- Connects a cylinder's rod to a tool plate. Datum: the plate's flat rear face.
- Rod: a 1/4-28 stud 10 mm long; its shoulder lies 22.2 mm behind the datum.
- Plate: a 1/4-28 screw comes through a 7.2 mm hole and reaches 10.4 mm behind the datum.
- Rod and plate may be up to 0.42 mm out of line, and the joint must accept that without bending the rod.
- With the slide retracted, the part lies inside a 14 mm hole. Extended, it is in the open, where it must be held while the screw is loosened.
- Loads: 570 N pull, 7.8 kN push in a shock.
- 1,000 a year, in oil mist.

Hexagon bar does most of the work here. A piece of 7/16 in free-cutting steel is sawn to 22.2 mm, faced square at both ends, and drilled and tapped 1/4-28 right through. Both ends are alike, so it cannot be fitted the wrong way round.

The flats take a spanner. Over its corners the hexagon measures 12.8 mm, which leaves 0.58 mm to the 14 mm hole, more than the 0.42 mm that it may shift sideways.

The stud and the screw fill 10 and 10.4 mm of the thread and stay 1.8 mm apart, so both draw up on their faces. The flat front end slides on the plate until the screw is tight, and so takes up the offset. It bears on 53 mm², which puts 148 MPa on the plate in the worst shock. Blackening protects it.

The model, in FreeCAD:

```python
"""Coupler stem. Tapped through and alike at both ends; a spanner holds it while the slide is extended."""

import math

import FreeCAD as App
import Part
from FreeCAD import Vector

INCH = 25.4
FINE_D = 6.35  # 1/4-28
STEM_AF = 7 / 16 * INCH
STEM_L = 7 / 8 * INCH


def half_section(points):
    """The face that is revolved about Z."""
    return Part.Face(Part.makePolygon([Vector(x, 0, z) for x, z in points + points[:1]]))


def hexagon(across_flats, z):
    radius = across_flats / 2 / math.cos(math.radians(30))
    points = [
        Vector(radius * math.cos(math.radians(60 * i)), radius * math.sin(math.radians(60 * i)), z)
        for i in range(6)
    ]
    return Part.Face(Part.makePolygon(points + points[:1]))


def crown(across_flats):
    """The 30 degree chamfer of a hexagon: the radii where it starts and ends, and its depth."""
    flat, corner = across_flats / 2 - 0.1, across_flats * 0.6
    return flat, corner, (corner - flat) * math.tan(math.radians(30))


def crowned_hexagon(across_flats, z, height):
    """A hexagon with both ends chamfered, as on a nut."""
    flat, corner, drop = crown(across_flats)
    prism = hexagon(across_flats, z).extrude(Vector(0, 0, height))
    section = half_section([(0, z), (flat, z), (corner, z + drop), (corner, z + height - drop), (flat, z + height), (0, z + height)])
    return prism.common(section.revolve(Vector(0, 0, 0), Vector(0, 0, 1), 360))


stem = crowned_hexagon(STEM_AF, 0, STEM_L)
stem = stem.cut(Part.makeCylinder(FINE_D / 2, STEM_L + 2, Vector(0, 0, -1)))

result = stem.removeSplitter()
Part.show(result)
```
